- Foot of a lift column: carries the lead screw's thrust, the lift motor and the bottom stop.
- Datum: the screw's axis at the plate's top; x forward, y across.
- Screw: bearing 12 x 28 x 8, let in from above. A retainer over it takes M4 screws at y = ±22.
- Side walls, inner faces at y = ±108: M5 screws at x = -34 and 91, 6 below the top.
- Upright plate on top, x = 23 to 33: M5 screws from below at y = ±60.
- Motor on top, shaft down at x = 89: boss 22; four M5 screws from below on a 58 square round x = 74. It needs 3 mm of travel to tension a chain.
- Rubber stop: M4 stud at x = -37.
- Thrust: up to 385 N down.
- 400 a year; some flour and steam.

The bearing and the wall screws set the thickness. An 8 mm seat needs a ledge below it, and M5 threads in the ends need metal on both sides. At 12 mm the ledge is 4 mm thick, and each thread keeps 3.5 mm above and below.

The thrust presses the bearing down on that ledge, which narrows to 24 mm and so holds only the outer ring. With the plate spanning 216 mm between the walls, 385 N makes 21 N m in the middle. The section there, less its bores, has about 2,400 mm³: under 9 MPa.

6061 plate is laser-cut to 160 x 216 mm. The seat is then milled, because a laser edge won't hold a bearing true, and so are the motor's four slots, with 3 mm of travel. The shaft's hole is 26 mm, which lets the 22 mm boss move with the motor. The remaining holes are drilled and tapped in a jig.

The part in build123d (millimetres):

```python
"""Motor plate. The brief's datum, the screw's axis at the plate's top, lies at (14, 0, -75) here; x runs forward, y across and z up."""

import math
from build123d import *

PLATE = 3
THICK = 6
SIDES = (-1, 1)  # near, far
PITCH = {3: 0.5, 4: 0.7, 5: 0.8, 6: 1, 8: 1.25, 10: 1.5, 12: 1.75, 24: 3}
CLEAR = {3: 3.4, 4: 4.5, 5: 5.5, 6: 6.6, 8: 9, 10: 11}
LEAD_IN = 0.5
FRAME_Y = 108
SUPPORT_U, SUPPORT_T, SUPPORT_V = 37, 10, (-75, 178)
BRACKET_U = -33
BRACKET_T = 20
RAIL_Y = 60
ROD_U = 14
MOTOR_PLATE_T, MOTOR_PLATE_END, MOTOR_PLATE_SCREW_U = 12, 127, (-20, 105)
FOOT_BEARING = (12, 28, 8)
FOOT_SHOULDER_D = 24
RETAINER_SCREW_Y = 22
LIFT_MOTOR_HOLES = 58
LIFT_MOTOR_OFFSET = 15
LIFT_MOTOR_PASS = 26
CHAIN_TAKE_UP = 3
CHAIN_PITCH = 6.35
TEETH = 14
LIFT_LINKS = 42
LIFT_MOTOR_U = ROD_U + (LIFT_LINKS - TEETH) * CHAIN_PITCH / 2


def facing(point, way, across=None):
    """A place whose z points along way."""
    return Plane(point, x_dir=across, z_dir=way).location


def sideways(x, y, z, side, across=(1, 0, 0)):
    """A place on the near or the far side that faces outward."""
    return facing((x, side * y, z), (0, side, 0), across)


FLIP = Rot(180, 0, 0)
FRAME_OUT = FRAME_Y + PLATE
MOTOR_PLATE_V = SUPPORT_V[0] - MOTOR_PLATE_T


def grid(across, along=None):
    return [(i * across / 2, j * (along or across) / 2) for i in SIDES for j in SIDES]


MOTOR_PLATE_SCREWS = [sideways(u, FRAME_OUT, MOTOR_PLATE_V + MOTOR_PLATE_T / 2, s) for s in SIDES for u in MOTOR_PLATE_SCREW_U]
UNDER_SCREWS = [Pos(SUPPORT_U + SUPPORT_T / 2, s * RAIL_Y, MOTOR_PLATE_V) * FLIP for s in SIDES]
RETAINER_SCREWS = [Pos(ROD_U, s * RETAINER_SCREW_Y, SUPPORT_V[0] + THICK) for s in SIDES]
LIFT_MOTOR = Pos(LIFT_MOTOR_U, 0, SUPPORT_V[0]) * FLIP
LIFT_BUFFER = Pos(BRACKET_U + BRACKET_T / 2, 0, SUPPORT_V[0])
DOWN = (Align.CENTER, Align.CENTER, Align.MAX)


def drill(places, d, depth):
    """Holes from each place inward."""
    with Locations(*places):
        Cylinder(d / 2, depth, align=DOWN, mode=Mode.SUBTRACT)


def pilot_depth(d, depth):
    return depth + math.ceil(3 * PITCH[d])


def tap(places, d, depth, under=0):
    """Blind threads that start so far under each place, with the tap drill's hole beyond them."""
    core, deep = (d - PITCH[d]) / 2, pilot_depth(d, depth)
    section = Plane.XZ * outline((0, 0), (d / 2, 0), (d / 2, -depth), (core, -depth), (core, -deep), (0, -deep - 0.6 * core))
    with Locations(*[place * Pos(0, 0, -under) for place in places]):
        add(Solid.revolve(section, 360, Axis.Z), mode=Mode.SUBTRACT)


def block(x, y, z, mode=Mode.ADD):
    """A box between two values on each axis."""
    with Locations((sum(x) / 2, sum(y) / 2, sum(z) / 2)):
        Box(abs(x[1] - x[0]), abs(y[1] - y[0]), abs(z[1] - z[0]), mode=mode)


def outline(*points):
    return Face(Wire.make_polygon([Vector(p) for p in points]))


with BuildPart() as part:
    block((BRACKET_U, MOTOR_PLATE_END), (-FRAME_Y, FRAME_Y), (MOTOR_PLATE_V, SUPPORT_V[0]))
    with Locations((ROD_U, 0, SUPPORT_V[0])):
        CounterSinkHole(FOOT_BEARING[1] / 2, FOOT_BEARING[1] / 2 + LEAD_IN, FOOT_BEARING[2], 90)
        Hole(FOOT_SHOULDER_D / 2)
    drill([LIFT_MOTOR * FLIP], LIFT_MOTOR_PASS, MOTOR_PLATE_T)
    with BuildSketch(Plane(LIFT_MOTOR)):  # the motor slides to tension the chain, which runs between its screws
        with Locations(*[(x - LIFT_MOTOR_OFFSET, y) for x, y in grid(LIFT_MOTOR_HOLES)]):
            SlotCenterToCenter(CHAIN_TAKE_UP, CLEAR[5])
    extrude(amount=MOTOR_PLATE_T, mode=Mode.SUBTRACT)
    drill(UNDER_SCREWS, CLEAR[5], MOTOR_PLATE_T)
    drill(RETAINER_SCREWS + [LIFT_BUFFER], 4, MOTOR_PLATE_T + THICK)
    tap(MOTOR_PLATE_SCREWS, 5, 15, PLATE)

result = part.part
```
